- Closes the back of a mains-powered washer and holds its connections.
- Datum: middle of the lower edge; x to the right seen from inside, z up.
- Pan: M4 threads at x ±60 and ±180, z 11.
- Housing opening: 396 mm wide at its top, z 74, and 404 mm at z 0; the panel lies on its inner side.
- Mains inlet, 47 x 27 mm body: x 155, z 55; screws 60 mm apart.
- Nine-pin socket: x 80, z 55; screws 25 mm apart. M12 socket: x 35, z 55.
- M6 hose unions: x -185, -160, -140 at z 37; x -185, -150 at z 61.
- 50 mm fan blowing out: x -100, z 47; screws on a 40 mm square.
- Power supply behind x 32 to 192 needs air at z 28.
- Protective earth at x 195, z 43.
- Pull of plugs and hoses; 1,000 yearly.

The panel is all holes, so a laser-cut flat sheet suits it, and a changed connector costs no tool. I use 1.21 mm DC01, 416 x 81 mm. It overlaps the housing's opening by at least 6 mm on each side and 7 mm at the top, so the edge is hidden.

Air should enter as easily as it leaves. The fan gets six slots of 44 x 3 mm, about 780 mm². The inlet behind the supply has nineteen slots of 14 x 3 mm, about 760 mm². Air then crosses the supply on its way to the fan. At 3 mm width no finger gets in.

The inlet's screws go into nuts pressed into 4.2 mm holes, since a thread in 1.2 mm sheet would hold only two turns. The unions get 6.2 mm holes. Powder coating protects the steel, with the earth point masked so that the stud's washer touches bare metal.

CAD program (CadQuery, mm):

```python
"""Rear panel, drawn where it stands in the washer: the brief's datum is at x 0, z 11 here, so heights are 11 more than in the brief.
y points to the rear, and the inner face lies at y 205.2."""

import cadquery as cq

SIDES = (-1, 1)


def corners(dx, dy, x=0, y=0):
    return [(x + i * dx / 2, y + j * dy / 2) for j in SIDES for i in SIDES]


def across(y):
    """The upright plane at y, drawn in x and z; it faces the front."""
    return cq.Workplane("XZ", origin=(0, y, 0))


RIM_Z = 11
PAN_Y1 = 205.2
THIN_T = 1.21
BULK_X = 208
PANEL_TOP = 92
PANEL_Y = PAN_Y1 + THIN_T
CLEAR_3 = 3.4
CLEAR_4 = 4.5
CLINCH_3 = 4.2

SIDE_Z = 22
PANEL_SCREWS = [(x, SIDE_Z) for x in (-180, -60, 60, 180)]
PANEL_EARTH = (195, 54)
PORT_Z = 48
WASTE_X = -185
SELECTOR_X = -150
INLET_PITCH = 20
REAR_FITTINGS = [(x, PORT_Z) for x in (WASTE_X, SELECTOR_X - INLET_PITCH / 2, SELECTOR_X + INLET_PITCH / 2)]
AIR_FITTINGS = [(WASTE_X, 72), (SELECTOR_X, 72)]
CASE_FAN_PITCH = 40
CASE_FAN = (-100, 58)
CASE_FAN_SCREWS = corners(CASE_FAN_PITCH, CASE_FAN_PITCH, *CASE_FAN)
MAINS, SERIAL, LEVELS = (155, 66), (80, 66), (35, 66)
MAINS_EARS = 60
SERIAL_EARS = 25
MAINS_SCREWS = [(MAINS[0] + s * MAINS_EARS / 2, MAINS[1]) for s in SIDES]
SERIAL_SCREWS = [(SERIAL[0] + s * SERIAL_EARS / 2, SERIAL[1]) for s in SIDES]


def holes(places, d):
    """Round cutters through the panel."""
    return across(PANEL_Y).pushPoints(places).circle(d / 2).extrude(THIN_T)


def oblong(centre, width, height, r):
    """A plate as thick as the panel, with rounded corners."""
    return across(PANEL_Y).center(*centre).rect(width, height).extrude(THIN_T).edges("|Y").fillet(r)


panel = oblong((0, (RIM_Z + PANEL_TOP) / 2), 2 * BULK_X, PANEL_TOP - RIM_Z, 3)
for centre, count, length, pitch in ((CASE_FAN, 6, 44, 5.5), ((112, 39), 19, 14, 8)):  # the case fan's outlet, and the inlet behind the supply
    panel = panel.cut(across(PANEL_Y).center(*centre).rarray(pitch, 1, count, 1).slot2D(length, 3, 90).extrude(THIN_T))

panel = (
    panel.cut(oblong(MAINS, 47.5, 27.5, 1))
    .cut(oblong(SERIAL, 18.4, 10.4, 2))
    .cut(holes(PANEL_SCREWS, CLEAR_4))
    .cut(holes(MAINS_SCREWS, CLINCH_3))
    .cut(holes(SERIAL_SCREWS + CASE_FAN_SCREWS, CLEAR_3))
    .cut(holes(REAR_FITTINGS + AIR_FITTINGS, 6.2))
    .cut(holes([LEVELS], 12.2))
    .cut(holes([PANEL_EARTH], 4))
)

result = panel
```
